Greasing the gear under a welding positioner's table shouldn't mean lifting off table and chuck. This part takes grease from a gun outside the gear guard to the teeth inside.

- Guard: 1.5 mm mild steel sheet, its outside 153 mm from the gear's axis. It has a radial hole of 10.2 mm, level with the middle of the teeth.
- Gear: 268 mm across its tips, 25 mm wide, turning at up to 2.5 rpm. It must never be touched.
- Outer end: takes a straight M6 grease nipple to DIN 71412, whose thread is 5.5 mm long.
- The table's underside is 27.5 mm above the hole's axis.
- It must stay put when the gun is pushed on and pulled off.
- Spatter and grinding dust outside, grease inside.
- Quantity: 300 a year.

This is a small round piece with a bore, so it is turned from bar. S235 can be welded to the guard's sheet, which holds it against the pull of the gun.

The 10 mm tube reaches 17 mm inward from the guard's outside. It ends at 153 − 17 = 136 mm from the gear's axis, 2 mm short of the tips at 134 mm. The grease bridges that gap and the passing teeth take it along.

Outside, a head 14 mm across and 9 mm long makes a shoulder against the sheet. The shoulder sets the depth, so the welder can't push the tube into the gear.

The bore is 5 mm right through, which is also the core size for M6. One drill therefore serves both. The thread runs through the 9 mm head, more than the nipple's 5.5 mm.

The part in OpenSCAD (millimetres):

```openscad
// Grease nozzle. Leads grease from a nipple at the guard's rear onto the turning gear; z = 0 is the guard's outside

$fn = 96;

NOZZLE_D = 10;
NOZZLE_L = 17;
NOZZLE_HEAD_D = 14;
NOZZLE_HEAD = 9;
THREAD_D = 6;
CORE_D = 5;
CHAMFER = 0.5;
eps = 0.01;

// Turned body about z, chamfered at both ends
module body() {
    rotate_extrude()
        polygon([
            [0, -NOZZLE_L],
            [NOZZLE_D / 2 - CHAMFER, -NOZZLE_L],
            [NOZZLE_D / 2, -NOZZLE_L + CHAMFER],
            [NOZZLE_D / 2, 0],
            [NOZZLE_HEAD_D / 2, 0],
            [NOZZLE_HEAD_D / 2, NOZZLE_HEAD - CHAMFER],
            [NOZZLE_HEAD_D / 2 - CHAMFER, NOZZLE_HEAD],
            [0, NOZZLE_HEAD]
        ]);
}

module nozzle() {
    difference() {
        body();
        translate([0, 0, -NOZZLE_L - eps])
            cylinder(d = CORE_D, h = NOZZLE_L + NOZZLE_HEAD + 2 * eps);
        cylinder(d = THREAD_D, h = NOZZLE_HEAD + eps);
    }
}

nozzle();
```
